The hinge pin for a small robot's plastic track joins two links through nine eyes in a row. Measure from the outside face of the first eye.

The first eye is 3.4 mm long with a bore of 1.5 ±0.035 mm, opened to 1.8 mm at the mouth. The pin must hold here. The other eyes have bores of 1.3 and 1.35 mm at their narrowest, and alternate ones must swing on the pin. The last eye ends at 40.0 mm, and nothing may stand out there. On the entry side the chassis wall is 5.7 mm away.

A stalled motor pulls 3.3 N across the hinge. The pin must not walk out as the track flexes, yet a pupil should be able to drive it out with a punch. It works dry, in household dust. The line presses in 384,000 a year, so it must find the eyes easily.

Strength is no issue at 3.3 N; holding, fitting and price decide the shape. At this quantity the pin is cut from wire and headed, with the knurl rolled on. Stainless 304 needs no plating, which would wear off in the hinge.

The shank is 1.2 mm, so it has 0.1 mm of play in the tightest free eye. A head 2.2 mm across and 0.5 mm thick stops the pin at the first eye. Under it, 2 mm of knurl measures 1.6 mm over its points. The smallest knurl in the widest bore is still 0.045 mm tight (1.58 against 1.535 mm), so every pin grips.

The length under the head is 39.5 mm, which leaves the tip 0.5 mm inside the last eye, where a punch can reach it. The tip narrows to 0.6 mm over 1 mm to find the eyes.

CAD program (CadQuery, mm):

```python
"""Track pin."""

import cadquery as cq

CHAMFER = 0.4
PIN_HEAD_D, PIN_HEAD_H = 2.2, 0.5
PIN_D, PIN_L, PIN_POINT, PIN_STEP = 1.2, 39.5, (0.6, 1.0), 0.2
KNURL_D = 1.6
KNURL_L = 2.0


def pin_shank():
    """(r, z) from the knurl to the point; z = 0 under the head."""
    r, (point_d, point_l) = PIN_D / 2, PIN_POINT
    return [(KNURL_D / 2, KNURL_L - PIN_STEP), (r, KNURL_L + PIN_STEP), (r, PIN_L - point_l), (point_d / 2, PIN_L), (0, PIN_L)]


pin = (
    cq.Workplane("XZ")
    .moveTo(0, -PIN_HEAD_H)
    .lineTo(PIN_HEAD_D / 2 - CHAMFER, -PIN_HEAD_H)
    .tangentArcPoint((PIN_HEAD_D / 2, -PIN_HEAD_H + CHAMFER), relative=False)
    .lineTo(PIN_HEAD_D / 2, 0)
    .lineTo(KNURL_D / 2, 0)
    .polyline(pin_shank(), includeCurrent=True)
    .close()
    .revolve(360, (0, 0, 0), (0, 1, 0))
)

result = pin
```
